Nine M8 bolts on a 58 mm circle clamp a robot's elbow casting to its reducer. The casting is soft aluminium, and we want no more than about 140 MPa on it. The joint must hold 612 N m by friction, so each bolt is drawn to 28 kN.

Design what goes between the bolt heads and the casting. The heads are 13 mm across and 8 mm high. They sit at the bottom of a bore 75 mm across, whose flat floor has a 34 mm hole in the middle. A gear shaft 26 mm across turns through that hole. The motor's pilot closes the bore 13 mm above the floor. The space is greased and sealed. We build 300 robots a year, with one such joint in each.

A bare M8 head bears on only 69 mm² round its clearance hole: 28,000 / 69 = 405 MPa, which would crush the aluminium. Separate washers would have to be thick and nearly touch, so one ring serves all nine bolts.

It is 74 mm outside and 38 inside, nearly the whole floor, and clears the turning shaft by 6 mm all round. Less its nine 9 mm holes it bears on about 2,590 mm², so the average pressure is 9 × 28,000 / 2,590 = 97 MPa.

Height is tight: 13 mm less an 8 mm head leaves 5. I take 4 mm, which leaves 1 mm under the motor. Through 4 mm the load does not reach the whole ring evenly: it spreads about 0.8 × 4 mm beyond each head, to a circle of 19.4 mm. Less the hole and what falls outside the ring's edge, that is about 217 mm², so the casting under each head bears 28,000 / 217 = 129 MPa, still within the 140. So thin a ring must not dent under the heads, hence tempered 42CrMo4. It is flat, so it is laser-cut from plate, then deburred and oiled.

The part in CadQuery (millimetres):

```python
"""J3 bolt ring. z = 0 is the reducer's face, 15 mm below the bore's floor; the motor lies toward -z, so the ring fills z = -19 to -15 and the heads bear at -19."""

import cadquery as cq

CLEARANCE = {3: 3.4, 4: 4.5, 5: 5.5, 6: 6.6, 8: 9, 10: 11, 12: 13.5, 14: 16, 16: 18}  # ISO 273 medium up to M12

BOLT_RING_T = 4
J3_BOLT_RING = (38, 74)
J3_CARRIER_BOLTS = (9, 58, 8, 15 + BOLT_RING_T)  # count, pitch circle, thread, grip

bore, outer = J3_BOLT_RING
count, pitch_circle, d, grip = J3_CARRIER_BOLTS

result = (
    cq.Workplane("XY", origin=(0, 0, -grip))
    .circle(outer / 2)
    .circle(bore / 2)
    .polarArray(pitch_circle / 2, 0, 360, count)
    .circle(CLEARANCE[d] / 2)
    .extrude(BOLT_RING_T)
)
```
